The front of a small drive motor's housing joins a 10 mm thick bracket, a gearmotor and a tubular can, and holds the bearing of the drive roller, which is pressed sideways with up to 44 N. Measured from the bracket's front face, a 10 x 19 x 5 mm bearing starts at 1 mm and the gearbox's face lies at 14.5 mm; the bracket has a 22 mm bore and four 3.4 mm holes on a 14 mm radius, through which M3 x 20 screws reach the gearbox. The gearbox is 36 mm across with a pilot 22 mm across and 2 mm long, the roller's collar is 12.5 mm, and the can is 45 mm outside with an M42 x 1 thread inside; 500 yearly, indoors.

Roller, bearing and gearbox shaft must share one axis. So thread, bearing seat and pilot recess are cut first, in one chucking on the end of 6061 bar, while the metal round the seat is still thick. The piece is then parted off and screwed into a threaded ring, up to its flange, and the 21.97 mm spigot is turned last. Jaws on the spigot would squeeze its thin wall and leave the seat out of round.

The bearing goes in from the back into an 18.98 mm seat, a light press, and stops at a 1 mm lip. The lip's 17 mm opening clears the roller's collar. The seat's wall inside the spigot is 1.5 mm, supported by the bracket's bore.

The pilot recess is 22.03 mm and 0.2 mm deeper than the pilot, so the gearbox seats on its face. Between bracket and gearbox 4.5 mm of metal is clamped, and the screws still reach 5.5 mm into the gearbox.

A flange of 45 mm, 2.5 mm thick, lines up with the can. Behind it a 2 mm relief lets the 5.5 mm of M42 x 1 thread draw the can tight. A 36.4 mm bore clears the gearbox.

CAD program (CadQuery, mm):

```python
"""Motor nose."""

import cadquery as cq

QUARTER, THREE_EIGHTHS = 6.35, 9.525  # 1/4-20 and 3/8-16 UNC, the tripod threads of ISO 1222
CLEAR = {3: 3.4, 4: 4.5, 5: 5.5, QUARTER: 7, THREE_EIGHTHS: 10.5}
LEAD_IN = 0.4
CHAMFER = 0.5
THREAD_LEAD = 0.7
SLIP = 0.03  # the play of a dowel or spigot in the piece that comes off it
MOTOR_ARM_T = 10
GEARBOX_PILOT_D = 22
GEARBOX_PILOT_L = 2
GEARBOX_SCREW_R = 14
GEARBOX_SCREW_ANGLE = 65
NOSE_BEARING_D = 19
NOSE_SPIGOT, NOSE_LIP, NOSE_LIP_D, NOSE_FLANGE_T, NOSE_SEAT_Z = 22, 1, 17, 2.5, 14.5
NOSE_BEARING_SEAT, NOSE_RECESS_Z = NOSE_BEARING_D - 0.02, NOSE_SEAT_Z - GEARBOX_PILOT_L - 0.2  # N7
CAN_D = 45
CAN_THREAD = 42
CAN_THREAD_L = 7.5
CAN_RELIEF_D = 40.4
CAN_RELIEF_L = 2
CAN_HOLLOW_D = 36.4


def rims(part, z, d):
    """The circular edges of this diameter at height z."""
    return part.edges("%CIRCLE").filter(lambda e: abs(e.Center().z - z) < 1e-4 and abs(2 * e.radius() - d) < 1e-4)


def stack(*steps, z=0):
    """Round steps (diameter, length), one on the other."""
    body = cq.Workplane("XY")
    for d, length in steps:
        body = body.union(cq.Workplane("XY", origin=(0, 0, z)).circle(d / 2).extrude(length))
        z += length
    return body


NOSE_L = MOTOR_ARM_T + NOSE_FLANGE_T + CAN_THREAD_L

part = stack((NOSE_SPIGOT - SLIP, MOTOR_ARM_T), (CAN_D, NOSE_FLANGE_T), (CAN_RELIEF_D, CAN_RELIEF_L), (CAN_THREAD, CAN_THREAD_L - CAN_RELIEF_L))
part = rims(part, 0, NOSE_SPIGOT - SLIP).chamfer(CHAMFER)
part = rims(part, MOTOR_ARM_T, CAN_D).chamfer(CHAMFER)
part = rims(part, NOSE_L, CAN_THREAD).chamfer(THREAD_LEAD)

for d, depth in [
    (CAN_HOLLOW_D, NOSE_L - NOSE_SEAT_Z),
    (GEARBOX_PILOT_D + SLIP, NOSE_L - NOSE_RECESS_Z),
    (NOSE_BEARING_SEAT, NOSE_L - NOSE_LIP),
    (NOSE_LIP_D, NOSE_L),
]:
    part = part.cut(cq.Workplane("XY", origin=(0, 0, NOSE_L)).circle(d / 2).extrude(-depth))
part = rims(part, NOSE_RECESS_Z, NOSE_BEARING_SEAT).chamfer(LEAD_IN)

screws = (
    cq.Workplane("XY")
    .polarArray(GEARBOX_SCREW_R, GEARBOX_SCREW_ANGLE, 360, 4)
    .circle(CLEAR[3] / 2)
    .extrude(NOSE_L)
)
result = part.cut(screws)
```
